- Job: carry one side of a 100 kg circuit breaker while a fitter draws it 214 mm out of its cradle, then let it be lifted off upward.
- Datum: the front guide screw, with the rail pushed in.
- Guides: two fixed 12 mm shoulders, 6.6 mm long, at 0 and 46 mm back.
- Breaker: two 12 mm lugs, 86 and 196 mm back and 24 mm up, each loaded with 250 N.
- Latch: a tooth 7 mm wide enters from below, centred 9 mm forward and 16 mm down. Its top is 14 mm down, and its flanks lean back 30° from upright. It must hold the rail both in and out.
- Pull grip: two M4 screws, 9 mm forward, 21 and 131 mm up.
- Room: 30 mm forward, and 274 mm back to a panel.
- Dry indoor air, −20 to 60 °C.
- Quantity: 3,000 a year; left and right are needed equally.

Drawn out, the rail overhangs its two guides with 500 N on it, so bending decides the section. It is laser-cut from 6 mm S355, zinc-plated, and flat, so it fits either side.

One slot, 12.2 mm wide, takes both guides. Its end centres are 260 mm apart, which is the 46 mm between the guides plus 214 mm of travel, so the slot's ends stop the rail.

The lugs drop into two notches that widen upward and guide the breaker as it is lowered. Below each notch, 11.9 mm of steel remains above the slot. If that strip alone carried the bending at the rear notch, it would see 250 × 110 / (6 × 11.9² / 6) = 194 MPa, well under 355 MPa.

Two notches in the lower edge, 214 mm apart, take the latch's tooth at either end of the travel, with 0.6 mm to spare on each flank. An upright tang, 18 mm wide, carries the grip.

The part in CadQuery (millimetres):

```python
"""Rail."""

from math import acos, atan2, cos, degrees, dist, radians, sin, tan
import cadquery as cq


def polar(centre, radius, angle):
    return (centre[0] + radius * cos(radians(angle)), centre[1] + radius * sin(radians(angle)))


def heading(a, b):
    return degrees(atan2(b[1] - a[1], b[0] - a[0]))


def shifted(point, du, dv):
    return (point[0] + du, point[1] + dv)


SIDES = (-1, 1)
PLAY = 0.1
PULL_OUT = 214
GUIDE_D = 12
SLIDE_T = 6
RAIL_GUIDES, RAIL_Y, RAIL_Z = ((30, 210), (76, 210)), (12, 302), (192, 238)
GRIP_AT = (21, 286)
GRIP_SCREWS, TANG_W = [shifted(GRIP_AT, 0, s * 55) for s in SIDES], 18
RAIL_LATCH = (43, 181)
TOOTH_REACH, TOOTH_LEAN, TOOTH_HALF, TOOTH_TOP = 25.5, 30, 3.5, 196
LUGS, LUG_D = ((116, 234), (226, 234)), 12


def side():
    """(y, z) of the product, with the rail's origin at its first guide."""
    return cq.Workplane("YZ", origin=(0, -RAIL_GUIDES[0][0], -RAIL_GUIDES[0][1]))


def arm(a, ra, b, rb):
    """Two round ends and their tangents."""
    way, spread = heading(a, b), degrees(acos((ra - rb) / dist(a, b)))
    return (
        side()
        .moveTo(*polar(a, ra, way - spread))
        .lineTo(*polar(b, rb, way - spread))
        .threePointArc(polar(b, rb, way), polar(b, rb, way + spread))
        .lineTo(*polar(a, ra, way + spread))
        .threePointArc(polar(a, -ra, way), polar(a, ra, way - spread))
        .close()
    )


def latch_tooth(half, low, along=0):
    """Flanks square to the line to the pivot, so that a pull on the rail can't lift the latch."""
    y, z = polar(RAIL_LATCH, TOOTH_REACH, 180 - TOOTH_LEAN)
    return [(along + y + s * half + (level - z) * tan(radians(TOOTH_LEAN)), level) for s, level in ((1, low), (1, TOOTH_TOP), (-1, TOOTH_TOP), (-1, low))]


def make_rail():
    """The breaker's lugs lie in its upper notches; the latch takes one of the lower ones at each end of its travel."""
    rail = (
        side()
        .center(sum(RAIL_Y) / 2, sum(RAIL_Z) / 2)
        .rect(RAIL_Y[1] - RAIL_Y[0], RAIL_Z[1] - RAIL_Z[0])
        .extrude(SLIDE_T / 2, both=True)
        .edges("|X")
        .fillet(3)
    )

    # the grip's tang
    tang = (
        side()
        .center(*GRIP_AT)
        .slot2D(dist(*GRIP_SCREWS) + TANG_W, TANG_W, 90)
        .extrude(SLIDE_T / 2, both=True)
    )
    rail = rail.union(tang)

    start, end = RAIL_GUIDES[0], shifted(RAIL_GUIDES[1], PULL_OUT, 0)
    guide_slot = (
        side()
        .center((start[0] + end[0]) / 2, start[1])
        .slot2D(dist(start, end) + GUIDE_D + 0.2, GUIDE_D + 0.2)
        .extrude(SLIDE_T, both=True)
    )
    rail = rail.cut(guide_slot)

    for lug in LUGS:
        notch = arm(shifted(lug, 0, PLAY), LUG_D / 2 + PLAY, shifted(lug, 0, LUG_D), LUG_D / 2 + 3.5)
        rail = rail.cut(notch.extrude(SLIDE_T, both=True))

    for along in (0, PULL_OUT):
        notch = side().polyline(latch_tooth(TOOTH_HALF + 0.6, RAIL_Z[0] - 1, along)).close()
        rail = rail.cut(notch.extrude(SLIDE_T, both=True))

    screws = side().pushPoints(GRIP_SCREWS).circle(4 / 2).extrude(SLIDE_T, both=True)
    return rail.cut(screws)


result = make_rail()
```
